On our spreader a handle's collar turns on a steel barrel of 69.8 mm diameter. Ahead of it the tool's neck ends in a flat face, 70 to 76 mm in diameter. Take that face as the datum. The collar is cast in aluminium. Its front face, 70 to 85 mm in diameter, lies 7.5 mm behind the datum at the parting line when the collar rests against its rear stop, and slopes back from there to either side with 1.5 degrees of draft.

I want a part that fills this space, so that the collar cannot wander forward, yet leaves it free to turn. When the tool is carried nose up its 16 kg hang on this part, three times that with a jerk. It sits outdoors in rain, is rubbed by the collar, and lies where hands pass. We need 600 a year.

A plain turned ring does this. Its length is 6.5 mm, which leaves the collar 1 mm of end play, and its 70 mm bore slides over the barrel with 0.2 mm to spare.

The load is only about 470 N, so rust matters more than strength. Paint would rub off under the collar, and I use stainless steel 304, left bare.

The outside is 79 mm, between neck and collar. That gives the collar a bearing face 4.2 mm wide, inside the chamfer on the ring's rear edge. Because of its draft the collar touches this face only at the parting line, in two places on opposite sides. About 3 mm² of the cast aluminium carry 470 N, so these places merely bed in a little. A 3 mm radius on the front edge takes away the sharp corner that would stand out beyond the neck, and still leaves a flat against the neck's face. A small chamfer breaks the bore's front edge. Fingers can reach the rear outer edge in the gap before the collar, and a sharp corner there could cut them: a 0.3 mm chamfer breaks it, and takes only that much from the 4.5 mm between bore and outside.

The part in FreeCAD (millimetres):

```python
"""Neck ring."""

import FreeCAD as App
import Part
from FreeCAD import Vector

BARREL_D = 70
RING_L, RING_D = 6.5, 79


def rim(shape, x, radius):
    """Circular edges of the given radius at the given x."""
    return [
        e
        for e in shape.Edges
        if isinstance(e.Curve, Part.Circle)
        and abs(e.Curve.Center.x - x) < 1e-5
        and abs(e.Curve.Radius - radius) < 1e-5
    ]


X = Vector(1, 0, 0)

ring = Part.makeCylinder(RING_D / 2, RING_L, Vector(0, 0, 0), X)
ring = ring.makeFillet(3, rim(ring, 0, RING_D / 2))
ring = ring.cut(Part.makeCylinder(BARREL_D / 2, RING_L + 2, Vector(-1, 0, 0), X))
ring = ring.makeChamfer(
    0.3, rim(ring, 0, BARREL_D / 2) + rim(ring, RING_L, RING_D / 2)
)

result = ring
Part.show(result)
```
